Inside a metal socket for a pluggable module, this piece grounds the module's nose all round and screens the air path above it. x runs in from the mouth, z up from the underside of the socket's sleeve.

- Sleeve: 14.0 wide inside, roof at z 12.0. Its floor, top at z 0.25, ends at x 36.8 on one half and 34.4 on the other; beyond that a plate lies at z 0. The side walls are open at x 42.4 to 44.6, up to z 6.8. The plate is open too, from x 42.4 on and 12.6 wide, so that spring tips can dip below z 0.
- Module nose: 13.55 wide, z 0.25 to 6.75, edges chamfered 0.3. Floor and sides reach x 44, its roof x 46. Fins above it end before x 40.
- Connector: from x 44.4, top at z 5.85.
- Contact force 0.4 to 1.2 N at each point, on all four sides.
- Air: 0.145 l/s above the nose, at 30 Pa or less; holes under 5 mm.
- Quantity: 200,000 a year.

Spring steel 301, 0.1 mm thick, lets short fingers move a third of a millimetre without setting. A progressive die forms them, and the ring is then closed over a mandrel.

The ring's floor lies on the plate, its top at z 0.1, so the module slides in above its edge. At the sides it stands in by 0.1, which the nose's chamfer passes.

Twelve cantilevers, 1.7 wide and 3.3 long to the crest, serve floor and sides. A side spring moves 0.35 mm and presses with 3·193,000·(1.7·0.1³/12)·0.35/3.3³ = 0.8 N.

Above the nose, a ledge is slit into six bows. Each is propped at its rear by a 0.6 wide leg against the roof, so it works as an arch and clears the connector by 0.6.

The wall between roof and ledge has five holes of 2.25 x 3.3 mm. Their 37 mm² costs about 25 Pa. Ears tie this wall to the sleeve.

The part in FreeCAD (millimetres):

```python
"""Liner."""

import math

import FreeCAD as App
import Part
from FreeCAD import Vector

NEAR, FAR = -1, 1
PORT_PITCH = 14.25
SHEET = 0.25
PORT_W = PORT_PITCH - SHEET  # microQSFP port, for a module of SFP width, 13.55
LENGTH = 61.6
HEIGHT = 12.25
SEAM = 0.2  # gap where a tube closes
THROUGH = 1.6  # a cut this deep passes all sheets of one wall
NECK = 0.1
VENT, VENT_PITCH, VENTS_ACROSS = 2.25, 2.55, 5  # air holes
PIN_X, PIN_PITCH = 18.2, 6.6
PIN_SHORT = 1.9
PIN_LONG = 2.2
STAGGER = 2.4  # the far pins stand forward, so that a cage under the board has holes of its own
FIRST_PIN = {NEAR: PIN_X, FAR: PIN_X - STAGGER}
PINS = {side: {x + i * PIN_PITCH: length for i, length in enumerate([PIN_SHORT, PIN_LONG, PIN_SHORT, PIN_SHORT])}
        for side, x in FIRST_PIN.items()}
SHOULDER_W = 1.8
PIN_SLOT = SHOULDER_W + 0.6
FLOOR_END = {side: max(pins) - PIN_SLOT / 2 for side, pins in PINS.items()}  # the connector opening begins here
LINER_T, LINER_R = 0.1, 0.4
LINER_X, LINER_END, LINER_H = FLOOR_END[NEAR], 40, HEIGHT - SHEET
LEDGE_W, LEDGE_R, LEDGE_L = 12.8, 0.6, 0.5
VENT_WALL_H, VENT_H = 3.6, 3.3  # the holes are 54% of the channel for the module's fins; its body fills the port below
VENT_X = LINER_END + NECK + LEDGE_R + LINER_T / 2
VENT_Z = LINER_H - LINER_T - LEDGE_R - VENT_WALL_H / 2
BRACE_RUNS = [PORT_W / 2 - LINER_R - LINER_T, (90, LINER_R), 2]  # ears that tie the vent wall to the sleeve's walls
WALL_RUNS = [NECK, (-90, LEDGE_R), VENT_WALL_H, (90, LEDGE_R), LEDGE_L]
BOW_RUNS = [(-9, 2), 3, (18, 2), 3, (-9, 2)]
LEDGE_RUNS = WALL_RUNS + BOW_RUNS + [LEDGE_L, (90, LEDGE_R), VENT_WALL_H + LEDGE_R + LINER_T]
BOW_X, BOW_L, LEG_W = VENT_X + LINER_T / 2 + LEDGE_R + LEDGE_L, 7.4, 0.6
SPRING_W, SPRING_PITCH = 1.7, 2.1
SPRINGS_ACROSS, SPRINGS_UP, SPRING_Z = 6, 3, 3.6
SPRING_RUNS = [NECK, (9, 2), 2.8, (-29, 0.6), 0.3]  # root, ramp, crest and tip, on floor and sides


def strip_path(runs, t):
    """Middle line of a formed strip, setting out along x: a number is a straight, a pair a bend (angle, inside radius).

    Gives x, y and heading at the start, and at the middle and end of each run."""
    x, y, heading = 0, 0, 0
    path = [(x, y, heading)]
    for run in runs:
        for _ in range(2):
            if isinstance(run, tuple):
                turn = math.radians(run[0]) / 2
                radius = math.copysign(run[1] + t / 2, turn)
                x += radius * (math.sin(heading + turn) - math.sin(heading))
                y += radius * (math.cos(heading) - math.cos(heading + turn))
                heading += turn
            else:
                x += run / 2 * math.cos(heading)
                y += run / 2 * math.sin(heading)
            path.append((x, y, heading))
    return path


def draw_runs(points, runs):
    """Draw one side of a strip, from the first of its points."""
    edges = []
    for run, start, middle, end in zip(runs, points[0::2], points[1::2], points[2::2]):
        if isinstance(run, tuple):
            edges.append(Part.Arc(start, middle, end).toShape())
        else:
            edges.append(Part.LineSegment(start, end).toShape())
    return edges


def strip(runs, t, width, origin, along=Vector(1, 0, 0), up=Vector(0, 0, 1)):
    """A formed strip, setting out from origin; positive angles bend it toward up."""
    path = strip_path(runs, t)
    normal = along.cross(up)
    corner = origin - normal * (width / 2)
    right, left = [[corner + along * (x - offset * math.sin(a)) + up * (y + offset * math.cos(a)) for x, y, a in path]
                   for offset in (-t / 2, t / 2)]
    edges = draw_runs(right, runs)
    edges.append(Part.LineSegment(right[-1], left[-1]).toShape())
    edges += draw_runs(left[::-1], runs[::-1])
    edges.append(Part.LineSegment(left[0], right[0]).toShape())
    return Part.Face(Part.Wire(edges)).extrude(normal * width)


def row(count, pitch):
    return [(i - (count - 1) / 2) * pitch for i in range(count)]


def rounded_bar(width, height, radius):
    """A bar along the sleeve, centred in it, with its long edges rounded."""
    bar = Part.makeBox(LINER_END - LINER_X, width, height, Vector(LINER_X, -width / 2, (LINER_H - height) / 2))
    long_edges = [e for e in bar.Edges if abs(e.tangentAt(e.FirstParameter).x) > 0.99]
    return bar.makeFillet(radius, long_edges)


# a tube, with its seam in the middle of the floor
bore = rounded_bar(PORT_W - 2 * LINER_T, LINER_H - 2 * LINER_T, LINER_R)
seam = Part.makeBox(LINER_END - LINER_X, SEAM, THROUGH, Vector(LINER_X, -SEAM / 2, -THROUGH / 2))
liner = rounded_bar(PORT_W, LINER_H, LINER_R + LINER_T).cut(bore).cut(seam)

liner = liner.fuse(strip(LEDGE_RUNS, LINER_T, LEDGE_W, Vector(LINER_END, 0, LINER_H - LINER_T / 2)))

# slits between the bows, wider between their legs
for x, width in ((BOW_X - NECK, SPRING_W), (BOW_X + BOW_L, LEG_W)):
    slit_w = SPRING_PITCH - width
    slits = [Part.makeBox(LENGTH, slit_w, HEIGHT, Vector(x, y - slit_w / 2, 0))
             for y in row(SPRINGS_ACROSS + 1, SPRING_PITCH)]
    liner = liner.cut(slits)

for side in (NEAR, FAR):
    liner = liner.fuse(strip(BRACE_RUNS, LINER_T, VENT_H, Vector(VENT_X, 0, VENT_Z),
                             Vector(0, side, 0), Vector(1, 0, 0)))
    for z in row(SPRINGS_UP, SPRING_PITCH):
        root = Vector(LINER_END, side * (PORT_W - LINER_T) / 2, SPRING_Z + z)
        liner = liner.fuse(strip(SPRING_RUNS, LINER_T, SPRING_W, root, up=Vector(0, -side, 0)))
for y in row(SPRINGS_ACROSS, SPRING_PITCH):
    liner = liner.fuse(strip(SPRING_RUNS, LINER_T, SPRING_W, Vector(LINER_END, y, LINER_T / 2)))

vents = [Part.makeBox(2 * LINER_T, VENT, VENT_H, Vector(VENT_X - LINER_T, y - VENT / 2, VENT_Z - VENT_H / 2))
         for y in row(VENTS_ACROSS, VENT_PITCH)]
liner = liner.cut(vents)

result = liner.removeSplitter()
Part.show(result)
```
